- Purpose: a rigid cradle behind the wearer's thigh, through which an exoskeleton lifts the leg.
- It hangs on a flat bracket at the outer side of the thigh, between two guides 40.4 mm apart. An M6 clamp bolt midway between them is the datum. The bracket's rear edge lies 58 mm behind it.
- The clamp nut has a neck 16 × 9.8 mm, which must keep the nut from turning. The hoop must slide fore and aft by 25 mm under it, with a readable setting.
- Thighs are 130 to 170 mm across, behind 10 mm of glued foam. A flexible flap closes the inner side and front. It swivels on an M5 screw at the hoop's free end.
- The other leg's cuff is near: stay within 170 mm of the bracket's face.
- Load: 650 N from the thigh, pushing backward.
- Indoors, with sweat; 120 a year.

A thigh pushing back on a one-sided hook bends it hard where it is clamped. I use a 40 × 8 mm strip of 7075, laser-cut flat and rolled in the soft O temper, then hardened to T6 and anodised against the sweat. Rolled in T6, at 8.5 times its thickness, it could crack. Every thigh is wider than the cradle's mouth and may bear on the tip alone, 143 mm to the side of the clamped straight. Across the slot 30 mm of width remain, so the stress is at most 650 × 143 / (30 × 8² / 6) = 290 MPa. T6 yields at about 500 MPa.

The strip runs 75 mm straight along the bracket, turns 150° at 68 mm inside radius, and ends in a 24 mm straight. Stopping short of a half turn leaves the cradle opening toward its tip, about 139 mm wide there and 120 mm between the foam. The thigh rests in this mouth, and the flap adapts to it. The tip reaches 154 mm from the bracket.

The slot is 10 mm wide and gives the nut its 25 mm of travel. Ticks 5 mm apart are cut in the outer face and read at the bracket's rear edge. They meet it at settings of 0 to 20 mm; at 25 mm the slot's end stops the hoop, and the nearest tick stands 5 mm behind the edge. The flap's M5 thread sits 11 mm from the end.

The part in FreeCAD (millimetres):

```python
"""Thigh hoop.

The origin is the middle of the front end, on the face that lies on the bracket; x runs backward and z toward the thigh.
The clamp bolt, the brief's datum, lies at x = 41 with the hoop fully forward and at x = 16 with it fully back.
CUFF_BOLT, BRACKET and THIGH_HOOP_TOP are measured in the bracket's own axes, where y points forward."""

import math
import FreeCAD as App
import Part
from FreeCAD import Vector

SEAM_W, SEAM_DEPTH = 0.8, 0.25  # width and depth of the ticks that the laser marks
CUFF_BOLT = (148, 8)
BRACKET = (98, -50, 184, 66)
HOOP_W, HOOP_T = 40, 8  # section
THIGH_HOOP_TOP, THIGH_HOOP = 49, [75, (150, 68), 24]
THIGH_CUFF_TRAVEL = 25
T_SLOT = 10
T_NUT_L = 16
Y = Vector(0, 1, 0)
Z = Vector(0, 0, 1)


def on_bend(angle):
    """The place on the bend's underside at that angle: x along the band, z up from its underside."""
    radius = THIGH_HOOP[1][1] + HOOP_T
    turn = App.Placement(Vector(THIGH_HOOP[0], 0, radius), App.Rotation(Y, -angle))
    return turn * App.Placement(Vector(0, 0, -radius), App.Rotation())


def band(corners):
    """A strip of even thickness along its straights and bend, with the corners of its two ends rounded."""
    length, (angle, _), last = THIGH_HOOP
    start, middle, end = on_bend(0), on_bend(angle / 2), on_bend(angle)
    under, top = Vector(0, -HOOP_W / 2, 0), Vector(0, -HOOP_W / 2, HOOP_T)
    along = Vector(last, 0, 0)
    a, b = start.multVec(under - Vector(length, 0, 0)), start.multVec(under)
    c, d = end.multVec(under), end.multVec(under + along)
    e, f = end.multVec(top + along), end.multVec(top)
    g, h = start.multVec(top), start.multVec(top - Vector(length, 0, 0))
    profile = Part.Wire([
        Part.LineSegment(a, b).toShape(),
        Part.Arc(b, middle.multVec(under), c).toShape(),
        Part.LineSegment(c, d).toShape(),
        Part.LineSegment(d, e).toShape(),
        Part.LineSegment(e, f).toShape(),
        Part.Arc(f, middle.multVec(top), g).toShape(),
        Part.LineSegment(g, h).toShape(),
        Part.LineSegment(h, a).toShape(),
    ])
    strip = Part.Face(profile).extrude(Y * HOOP_W)
    for r, place, x in ((corners[0], start, -length), (corners[1], end, last)):
        middles = [place.multVec(Vector(x, y, HOOP_T / 2)) for y in (-HOOP_W / 2, HOOP_W / 2)]
        edges = [e for e in strip.Edges if any(e.CenterOfMass.distanceToPoint(m) < 0.01 for m in middles)]
        strip = strip.makeFillet(r, edges)
    return strip


def nut_slot(a, b):
    """The slot in which a clamp nut's middle runs from a to b."""
    more = (T_NUT_L - T_SLOT + 0.1) / 2
    a, b, r = a - more, b + more, T_SLOT / 2
    outline = Part.Wire([
        Part.LineSegment(Vector(a, -r, 0), Vector(b, -r, 0)).toShape(),
        Part.Arc(Vector(b, -r, 0), Vector(b + r, 0, 0), Vector(b, r, 0)).toShape(),
        Part.LineSegment(Vector(b, r, 0), Vector(a, r, 0)).toShape(),
        Part.Arc(Vector(a, r, 0), Vector(a - r, 0, 0), Vector(a, -r, 0)).toShape(),
    ])
    return Part.Face(outline).extrude(Z * HOOP_T)


def hoop_eye():
    """Where the cuff's flap swivels on the hoop's free end."""
    return on_bend(THIGH_HOOP[1][0]) * App.Placement(Vector(THIGH_HOOP[-1] - 11, 0, 0), App.Rotation())


def hoop_ticks():
    """Angles on the thigh hoop's bend of the depth ticks, which are read at the bracket's edge."""
    radius, first = THIGH_HOOP[1][1] + HOOP_T, THIGH_HOOP_TOP - THIGH_HOOP[0] - BRACKET[1]
    return [math.degrees(math.asin(drop / radius)) for drop in range(first + 20, 0, -5)]


bolt = THIGH_HOOP_TOP - CUFF_BOLT[1]
hoop = band((12, 10))
eye = Part.makeCylinder(5 / 2, HOOP_T).transformed(hoop_eye().toMatrix())
hoop = hoop.cut(eye)
hoop = hoop.cut(nut_slot(bolt - THIGH_CUFF_TRAVEL, bolt))
tick = Part.makeBox(SEAM_W, HOOP_W / 2, 2 * SEAM_DEPTH, Vector(-SEAM_W / 2, -HOOP_W / 4, -SEAM_DEPTH))
for angle in hoop_ticks():
    hoop = hoop.cut(tick.transformed(on_bend(angle).toMatrix()))

result = hoop
Part.show(result)
```
